A tongue on the end of a switchgear cabinet's earthing shaft must hold the rear cable door shut until the cable is earthed, which takes half a turn of the shaft by hand. Measured back from the frame's rear face, the shaft's 20 mm round insulating rod ends at 22 mm and has a 4 mm cross hole for a pin 28 mm long, upright at rest, at 17 mm; the door's keeper plate ends at 6 mm and the door's skin begins at 23 mm. Unearthed, the tongue hangs behind the keeper, whose top edge is 15 mm below the rod's axis; a horn on the side that the tongue swings through, cut clear to a radius of 14.5 mm, rises to 5 mm above the axis, and the door's folded edge is 23 mm to that side. Use is indoors, and 600 are needed a year.

The tongue must catch a plate 15 mm below the axis and let it go after half a turn. Its rounded tip reaches 13 + 8 = 21 mm, so it hangs 6 mm behind the keeper and still passes the door's edge by 2 mm.

As the door opens, the keeper's edge passes the 26 mm hub by 2 mm, and the horn passes it by 1.5 mm. The pin stands 1 mm out of the hub at each end, so the keeper's edge passes its lower end by 1 mm. With the tongue turned up, its flanks leave the hub's circle 5 mm above the axis, just where the horn ends, so the door is free.

The arm is 5 mm thick and starts 2 mm behind the keeper. The hub runs on to 14 mm, which gives the 4 mm cross pin its own length behind the arm and ends 1 mm short of the door's skin. The pin sets the tongue's angle and takes any tug on the door.

It is milled from S235 bar, hub and arm in one piece, with the bore reamed to 20.1 mm for the rod.

CAD program (CadQuery, mm):

```python
"""Lock tongue. Hangs behind the rear door's keeper until the cable is earthed.

z = 0 is the arm's front face, 8 mm behind the frame's rear face, and z runs back; +y is down at rest.
"""

from math import asin, cos, degrees, radians, sin
import cadquery as cq

OPERATING_D = 20
TONGUE_T = 5
TONGUE_HUB = 26


def polar(radius, angle, centre=(0, 0)):
    return (centre[0] + radius * cos(radians(angle)), centre[1] + radius * sin(radians(angle)))


def lever(hub, tip, length, thickness, angle=0):
    """A tapered arm from a hub of that radius at the origin to a round tip."""
    end, flank = polar(length, angle), 90 - degrees(asin((hub - tip) / length))
    return (
        cq.Workplane("XY")
        .moveTo(*polar(hub, angle + flank))
        .threePointArc(polar(hub, angle + 180), polar(hub, angle - flank))
        .lineTo(*polar(tip, angle - flank, end))
        .threePointArc(polar(tip, angle, end), polar(tip, angle + flank, end))
        .close()
        .extrude(thickness)
    )


def cross_hole(diameter, z, reach=40):
    """For a pin along y through a hub or shaft on z."""
    return cq.Workplane("XZ").center(0, z).circle(diameter / 2).extrude(reach, both=True)


TONGUE_PIN = 9

tongue = (
    lever(TONGUE_HUB / 2, 8, 13, TONGUE_T, 90)
    .union(cq.Workplane("XY").circle(TONGUE_HUB / 2).extrude(14))
    .cut(cq.Workplane("XY").circle((OPERATING_D + 0.1) / 2).extrude(14))
    .cut(cross_hole(4, TONGUE_PIN))
)

result = tongue
```
